- Propeller for a quadcopter's clockwise rotors, seen from above. Size class: 10 × 5 inch, three blades.
- Datum: the motor's seat, a flat 14 mm disc with six shallow cuts that bite into whatever is clamped on it.
- A 4.98 mm pilot rises 8.8 mm from the seat. The M5 thread above it ends at 18.8 mm.
- A lock nut 7.8 mm high, with a 14.5 mm flange, clamps from above and must engage fully.
- Peak thrust 39 N, peak torque 0.63 N m, up to 14,000 rpm.
- The arm's upper face is 31 mm below the seat. The nearest rotor axis is 322 mm away.
- Grass, dust and sun. It must run smoothly, as a camera flies with it.
- 2,000 a year, plus spares.

Twisted blades that must match each other call for a mould. I use PA6-GF30: the glass keeps the blades stiff, and the nylon stands knocks from grass.

The hub is 10 mm high, so the nut starts above the pilot and still has its full thread. The gate sits on the axis, so the three blades fill alike, which helps balance. Below it, a 4.5 mm pin in the mould cores the hub to within 2 mm of its top; without the pin, the middle would be moulded as a solid 8.8 mm thick. The bore is then drilled and reamed to 5 mm, with a 0.3 mm countersink to find the shaft. Six pockets from below, 7.5 mm deep, leave walls of about 2 to 2.6 mm in a hub that would otherwise sink and warp. The hub drafts 0.6° both ways from its middle.

Each blade has a flat lower face and 0.6 mm lands at its edges, so that the edges fill. At full thrust each carries 13 N, about 80 mm out from the hub, on a root some 15 mm wide and 3 mm thick. The spin pulls on it too, so that root is the weak point and must be proved on a thrust stand. Glass-filled nylon cracks first in a sharp corner, so a hollow fillet of about 1 mm runs along the root, above and below. Over the blade's highest point it is only 0.6 mm high, as the hub ends 0.9 mm above that. The model draws it in flats, and it fades out some 0.7 mm short of the blade's two edges: the toolmaker must blend the flats and carry the rounding on round the edges.

The model, in build123d:

```python
"""Propeller CW."""

import functools
import math
from build123d import *

UP = (Align.CENTER, Align.CENTER, Align.MIN)
LEAD_IN = 0.3  # at the mouths of holes
SHAFT_D = 5
BLADES, HUB_D, HUB_H, HUB_DRAFT = 3, 20, 10, 0.6
HUB_POCKETS, HUB_POCKET_D, HUB_POCKET_R, HUB_POCKET_DEPTH = 6, 3.6, 6.2, 7.5
BLADE_EDGE = 0.6
BLADE_ROWS = ((6, 6.5, 7.4, -6, 2.8, 2.4), (20, 9.4, 8.6, -8, 1.6, 2.2), (33, 10.8, 9.2, -9.5, 1.1, 2), (47, 11, 9.3, -10, 1.5, 1.8),
              (65, 10.4, 9, -8.8, 2.8, 1.6), (85, 8.9, 8.2, -7.4, 3.7, 1.3), (104, 6.3, 7.4, -6.5, 4.4, 1),
              (116, 3.4, 6.8, -6.2, 4.9, 0.8), (123, 0.4, 6.2, -5.9, 5.1, 0.6), (126.9, -3, 5.7, -5.4, 5.3, 0.4))
AEROFOIL = ((0.08, 0.55), (0.3, 1), (0.6, 0.8), (0.85, 0.37))  # share of the chord, share of the back's height
ROOT_FILLET, ROOT_ROOM = 1, 0.65  # size, and the share it may take of the room under the hub's top
ROOT_FLATS = ((-1.15, 1.35), (-0.15, 1.35), (0.3, 0.3), (1.7, -0.3))  # out from the hub and off the blade, for a fillet of 1; both ends are buried
# y; z of the blade's lower and upper face at the hub; depth by which the fillet sinks into the hub, to fade out
ROOT_ROWS = ((6.6, 7.15, 8.15, 2), (5.6, 6.78, 8.97, 0), (4.7, 6.44, 9.08, 0), (3.2, 5.86, 8.81, 0), (1, 5.01, 7.79, 0),
             (-1.5, 4.06, 6.4, 0), (-4, 3.12, 4.73, 0), (-5.2, 2.69, 3.8, 0), (-6.1, 2.3, 3.1, 2))


def section(points):
    """Half of a round piece's section, from points (radius, z)."""
    with BuildSketch(Plane.XZ, mode=Mode.PRIVATE) as shape:
        Polygon(*points, align=None)
    return shape.sketch


def blade_section(radius, lead_y, lead_z, trail_y, trail_z, back):
    """A flat-faced aerofoil with a small land on each edge."""
    e = BLADE_EDGE / 2
    with BuildSketch(Plane.YZ.offset(radius), mode=Mode.PRIVATE) as foil:
        with BuildLine():
            Spline((lead_y, lead_z + e), *[(lead_y + (trail_y - lead_y) * s, lead_z + (trail_z - lead_z) * s + e + back * h) for s, h in AEROFOIL], (trail_y, trail_z + e))
            Polyline((trail_y, trail_z + e), (trail_y, trail_z - e), (lead_y, lead_z - e), (lead_y, lead_z + e))
        make_face()
    return foil.sketch.face()


def root_section(y, low, high, sink):
    """The hollow fillets over and under a blade's root, joined through the blade."""
    x, over = math.sqrt((HUB_D / 2) ** 2 - y * y) - sink, min(ROOT_FILLET, ROOT_ROOM * (HUB_H - high))
    with BuildSketch(Plane.XZ.offset(-y), mode=Mode.PRIVATE) as root:
        Polygon(*[(x + out * ROOT_FILLET, high + off * over) for out, off in ROOT_FLATS],
                *[(x + out * ROOT_FILLET, low - off * ROOT_FILLET) for out, off in reversed(ROOT_FLATS)], align=None)
    return root.sketch.face()


@functools.cache
def make_propeller_ccw():
    slope = math.tan(math.radians(HUB_DRAFT))
    end, foils = (HUB_D - slope * HUB_H) / 2, [blade_section(*row) for row in BLADE_ROWS]
    with BuildPart() as blade:
        loft(foils)
    with BuildPart() as root:
        loft([root_section(*row) for row in ROOT_ROWS], ruled=True)
    with BuildPart() as propeller:
        revolve(section([(0, 0), (end, 0), (HUB_D / 2, HUB_H / 2), (end, HUB_H), (0, HUB_H)]), Axis.Z)  # drafted both ways from the parting
        with PolarLocations(0, BLADES):
            add(root.part)
            add(blade.part)
        with Locations(Plane((0, 0, 0), z_dir=(0, 0, -1))):
            CounterSinkHole(SHAFT_D / 2, SHAFT_D / 2 + LEAD_IN, HUB_H, 90)  # H7, on the M5 motor shaft
        with PolarLocations(HUB_POCKET_R, HUB_POCKETS, 30):
            Cone(HUB_POCKET_D / 2, HUB_POCKET_D / 2 - slope * HUB_POCKET_DEPTH, HUB_POCKET_DEPTH, align=UP, mode=Mode.SUBTRACT)
    return propeller.part


result = mirror(make_propeller_ccw(), Plane.XZ)
```
